Both ends of a servo motor's stator stack need a part that keeps the coil heads off the iron and anchors the wire ends. Heights are from the stack's end face, radii from the axis.

- Stack: bore 35 mm; twelve teeth 4.6 mm wide; slot floors at radius 24.2, shoe undersides at 18.6, mouths 2 mm. Three 1.5 mm holes at radius 25.6, 120° apart, on tooth centrelines.
- Slot film stands 2.5 mm out of every slot and needs backing.
- Coils: one a tooth, between radii 19.1 and 23.8, wound over this part; the heads build up 3.2 mm on it.
- At one end, 24 pins, 1 mm with a 1.08 mm knurl, at radius 25.65, 7.5° either side of each tooth; their feet at 2 mm. A ring board, inner radius 16.8, rests at 6.7 mm.
- Housing bore 54 mm, but 55 mm at the pins' end, where an aramid sleeve lines it: 54 mm inside, 0.25 mm thick, from the stack's end face up to 11 mm. Rotor 34 mm.
- At least 2.5 mm along any joint from wire to iron; 114 °C.
- 60,000 a year, one shape for both ends.

Pins are pressed in and then soldered, next to a winding at 114 °C, so I mould it in PBT-GF30, which stays stiff when hot. The flat side lies on the parting: plate, cheeks and ring draw one way, the pegs the other.

A 2.5 mm plate covers the stack's end and gives the insulation distance. Its twelve openings follow the slots with 0.05 mm of play and back the film over its whole 2.5 mm.

Inside each coil a cheek 7.2 mm wide keeps the turns out of the bore. The cheeks are 6.7 mm high, above the coil heads at 5.7, so the board rests on them and not on the wire.

An outer ring, 4.9 mm high, stands outside the coils and carries 24 blind holes of 1 mm, in which the knurls bite. At 53.6 mm across it clears the housing and the sleeve. The pins reach out to radius 26.15, only 1.35 mm from the housing's metal, so they must not be run without the sleeve. Three pegs of 1.35 mm locate the part in the stack.

The model, in FreeCAD:

```python
"""End insulator. Covers the stack's whole end and backs the liners' cuffs, with a cheek inside each coil and a ring that carries the terminal pins."""

import math
import FreeCAD as App
import Part
from FreeCAD import Vector

MOULD_DRAFT = 1
STATOR_BORE = 35
TEETH, TOOTH_W, SHOE_R, SLOT_FLOOR, SLOT_MOUTH, SLOT_R = 12, 4.6, 18.6, 24.2, 2, 0.6
PEG_R, PEG_D, PEG_PLAY, PEG_L, PEGS = 25.6, 1.5, 0.15, 1.5, 3
END_T, END_PLAY, END_BORE, CHEEK_W, CHEEK_H, RING_R0, RING_R1, RING_H = 2.5, 0.05, 35.2, 7.2, 6.7, 24.6, 26.8, 4.9
PIN_R = 25.65
PIN_D = 1
PIN_Z = 2
PIN_ANGLE = 7.5


def tan(angle):
    return math.tan(math.radians(angle))


def spun(point, angle):
    """A point, or a corner with its radius, turned about the origin."""
    c, s = math.cos(math.radians(angle)), math.sin(math.radians(angle))
    return (point[0] * c - point[1] * s, point[0] * s + point[1] * c, *point[2:])


def polar(radius, angle):
    return spun((radius, 0), angle)


def outline(corners, z=0):
    """A closed wire at height z through corners (x, y) or (x, y, radius)."""
    points = [Vector(corner[0], corner[1], z) for corner in corners]
    bends = []
    for i, (x, y, *radius) in enumerate(corners):
        point = points[i]
        if not radius:
            bends.append([point])
            continue
        r = radius[0]
        back = (points[i - 1] - point).normalize()
        onward = (points[(i + 1) % len(points)] - point).normalize()
        half = back.getAngle(onward) / 2
        start = point + back * (r / math.tan(half))
        middle = point + (back + onward).normalize() * (r / math.sin(half) - r)
        end = point + onward * (r / math.tan(half))
        bends.append([start, middle, end])
    edges = []
    for bend, following in zip(bends, bends[1:] + bends[:1]):
        if len(bend) == 3:
            edges.append(Part.Arc(*bend).toShape())
        edges.append(Part.LineSegment(bend[-1], following[0]).toShape())
    return Part.Wire(edges)


def rectangle(us, vs, z=0):
    return outline([(us[0], vs[0]), (us[1], vs[0]), (us[1], vs[1]), (us[0], vs[1])], z)


def revolved(corners):
    """A solid from (radius, z) corners, revolved about z from the middle of a slot."""
    points = [Vector(*polar(radius, HALF_SLOT), z) for radius, z in corners]
    face = Part.Face(Part.makePolygon(points + points[:1]))
    return face.revolve(Vector(0, 0, 0), Vector(0, 0, 1), 360)


def about(size, middle=0):
    return (middle - size / 2, middle + size / 2)


def rods(centres, diameter, zs):
    return [Part.makeCylinder(diameter / 2, zs[1] - zs[0], Vector(x, y, zs[0])) for x, y in centres]


def tube(bore, outside, zs):
    return revolved([(bore / 2, zs[0]), (outside / 2, zs[0]), (outside / 2, zs[1]), (bore / 2, zs[1])])


HALF_SLOT = 180 / TEETH
PEG_HOLES = [polar(PEG_R, 90 + 360 / PEGS * k) for k in range(PEGS)]
PIN_ANGLES = [360 / TEETH * k + side * PIN_ANGLE for k in range(TEETH) for side in (-1, 1)]


def slot_side(inset, mouth):
    """One side of the slot that lies along +x: where the shoe ends, the shoe's root, the floor's corner."""
    flank, shoe = TOOTH_W / 2 + inset, SHOE_R + inset
    c, s = polar(1, HALF_SLOT)
    floor = SLOT_FLOOR - inset
    return [((shoe - s * mouth / 2) / c, mouth / 2), (*spun((shoe, -flank), HALF_SLOT), SLOT_R - inset), (floor, (floor * s - flank) / c, SLOT_R - inset)]


def both_sides(side):
    return side + [(x, -y, *radius) for x, y, *radius in side[::-1]]


def slot_corners(k, play=0):
    mouth = SLOT_MOUTH + 2 * play
    corners = both_sides([(STATOR_BORE / 2 - 1, mouth / 2), *slot_side(-play, mouth)])
    return [spun(corner, HALF_SLOT * (2 * k + 1)) for corner in corners]


def cheek(k):
    """The cheek on tooth k, drafted on all four sides."""
    lean = tan(MOULD_DRAFT / 2) * (CHEEK_H - END_T)
    r0, r1 = END_BORE / 2, SHOE_R - END_PLAY
    foot = rectangle((r0, r1), about(CHEEK_W), END_T)
    top = rectangle((r0 + lean, r1 - lean), about(CHEEK_W - 2 * lean), CHEEK_H)
    return Part.makeLoft([foot, top], True, True).rotated(Vector(0, 0, 0), Vector(0, 0, 1), 2 * HALF_SLOT * k)


part = tube(END_BORE, 2 * RING_R1, (0, END_T))
part = part.cut([Part.Face(outline(slot_corners(k, END_PLAY))).extrude(Vector(0, 0, END_T)) for k in range(TEETH)])
cheeks = [cheek(k) for k in range(TEETH)]
lean = tan(MOULD_DRAFT) * (RING_H - END_T)
ring = revolved([(RING_R0, END_T), (RING_R1, END_T), (RING_R1 - lean, RING_H), (RING_R0 + lean, RING_H)])
pegs = rods(PEG_HOLES, PEG_D - PEG_PLAY, (-PEG_L, 0))
part = part.fuse(cheeks + [ring] + pegs).removeSplitter()
part = part.cut(rods([polar(PIN_R, angle) for angle in PIN_ANGLES], PIN_D, (PIN_Z, RING_H)))

result = part
Part.show(result)
```
